- Hinge pin for the handle of a drive tray; it stands upright through a plastic frame with the handle between. One per tray, 200,000 a year.
- Heights from the tray's underside, mm: steel floor up to 0.8; lower frame bearing up to 5; handle bearings 5.5 to 8.5 and 18.5 to 21.5; upper frame bearing from 22; steel cover from 26.4.
- The bores are made to suit the pin.
- A spring coil, 4.0 inside, surrounds it between the handle's bearings and must turn freely.
- The cover has a 5.2 hole above the pin, and goes on last.
- Load: up to 365 N sideways from the handle, shared by its two bearings.
- It is pushed in from above and must not fall out in any position.

Bending decides the diameter. Each handle bearing passes on about 183 N, some 3.7 mm from the middle of the frame's bearing, so the pin sees 675 N mm. At 3 mm diameter that is 675 / 2.65 = 255 MPa, easy for hardened 23MnB4 bolt steel. At 2 mm it would be over 800 MPa. Three millimetres also leaves 0.5 mm all round inside the coil.

The pin is cold-headed from wire, hardened and blackened. Its head is 6 mm across, twice the wire, which one heading can form. It is also wider than the hole in the cover, so the cover itself keeps the pin in and no clip or press fit is needed.

The shank is 23.5 mm long. With the head's underside at 25.1 mm its tip ends at 1.6 mm, clear of the floor. The head is 1 mm high and stays 0.3 mm below the cover. A 0.3 mm chamfer at the tip finds the bores.

CAD program (FreeCAD, mm):

```python
"""Lever pin."""

import FreeCAD as App
import Part
from FreeCAD import Vector

PIVOT_D = 3
PIVOT_HEAD = 6
PIN_L, PIN_HEAD_H, PIN_TIP = 23.5, 1, 0.3

# z = 0 is under its head
profile = Part.makePolygon([
    Vector(0, 0, -PIN_L),
    Vector(PIVOT_D / 2 - PIN_TIP, 0, -PIN_L),
    Vector(PIVOT_D / 2, 0, -PIN_L + PIN_TIP),
    Vector(PIVOT_D / 2, 0, 0),
    Vector(PIVOT_HEAD / 2, 0, 0),
    Vector(PIVOT_HEAD / 2, 0, PIN_HEAD_H - PIN_TIP),
    Vector(PIVOT_HEAD / 2 - PIN_TIP, 0, PIN_HEAD_H),
    Vector(0, 0, PIN_HEAD_H),
    Vector(0, 0, -PIN_L),
])
result = Part.Face(profile).revolve(Vector(0, 0, 0), Vector(0, 0, 1), 360)
Part.show(result)
```
